In our slurry distributor, two rotating knives chop straw against a flat face in front of the outlets. Design that face as a part that can be renewed from below.

It lies against the underside of the steel outlet plate, in a faced recess 736 mm across and 1 mm deep; the plate is 16 to 18 mm thick above it and may be drilled. From the rotor's axis: twenty outlet holes of 69 mm on a 606 mm circle, 18 degrees apart. The knives sweep from radius 189 to 367 mm. A 76.2 mm hub turns in the middle.

Each outlet must get an equal share. The supply pipe has a 203 mm bore, and the outlets that are open at any moment should add up to its area; the knives cover about four. The knives press with about 800 N each, and the slurry carries sand. 150 a year.

About sixteen of the twenty outlets are open at a time. Sixteen holes of 50.8 mm equal one of 203.2 mm, so the plate has twenty holes of 50.8 mm over the 69 mm outlets. They meter the flow, and their sharp edges are the fixed half of the shear.

Sand and knives call for wear steel of 450 HB. The plate is 734 mm across, to fit its recess, with an 82 mm centre hole that clears the hub by 2.9 mm.

Twenty countersunk M8 screws hold it. Ten are on a 300 mm circle, inside the knives' sweep. Ten are on 686 mm, within it, so all heads lie 1.2 mm under the face to allow for wear. The screws are 36° apart, two outlet pitches, so the plate fits in any of ten positions.

It is laser cut from 12.7 mm plate and countersunk. Pulled flat by its own screw holes, it is ground to 12.4 mm on the cutting side.

The model, in FreeCAD:

```python
"""Wear plate."""

import FreeCAD as App
import Part
from FreeCAD import Vector
from math import radians, tan

HEAVY = 12.7
M8 = 8
M10 = 10
D34 = 19.05
OUTLETS, OUTLET_AZ, OUTLET_R = 20, -96, 303
METER_HOLE = 50.8
MAIN_AZ = 30
WEAR_D, WEAR_T, WEAR_BORE = 734, 12.4, 82  # 1 mm clear all round in the 736 mm recess
WEAR_PCDS, WEAR_RING = (300, 686), 10  # two rings of screws; however they fit, the metering holes meet the outlets
WEAR_SINK = 1.2
FLAT_HEAD = {M8: (17.92, 90, 5), M10: (22.4, 90, 6), D34: (36.5, 82, 12.7)}  # across, angle, key; ISO 10642 in the plates
FLAT_SINK = 0.3
CLEAR8 = 9


def sink_d(d, sink=FLAT_SINK):
    """Mouth of a countersink that puts a flat head this far under the face."""
    across, angle, _ = FLAT_HEAD[d]
    return across + 2 * sink * tan(radians(angle / 2))


def ring(shape, radius, start, count):
    """Copies of a shape, evenly spaced on a circle about Z."""
    first = shape.translated(Vector(radius, 0, 0))
    return [first.rotated(Vector(0, 0, 0), Vector(0, 0, 1), start + i * 360 / count) for i in range(count)]


plate = Part.makeCylinder(WEAR_D / 2, WEAR_T)
holes = [Part.makeCylinder(WEAR_BORE / 2, WEAR_T)]
holes += ring(Part.makeCylinder(METER_HOLE / 2, WEAR_T), OUTLET_R, OUTLET_AZ - MAIN_AZ, OUTLETS)

# The screws are sunk from below
screw_az = OUTLET_AZ - MAIN_AZ + 180 / OUTLETS
mouth = sink_d(M8, WEAR_SINK)
sink = Part.makeCone(mouth / 2, CLEAR8 / 2, (mouth - CLEAR8) / 2 / tan(radians(90 / 2)))
screw_hole = Part.makeCylinder(CLEAR8 / 2, HEAVY).fuse(sink).removeSplitter()
for pcd in WEAR_PCDS:
    holes += ring(screw_hole, pcd / 2, screw_az, WEAR_RING)

result = plate.cut(holes)
Part.show(result)
```
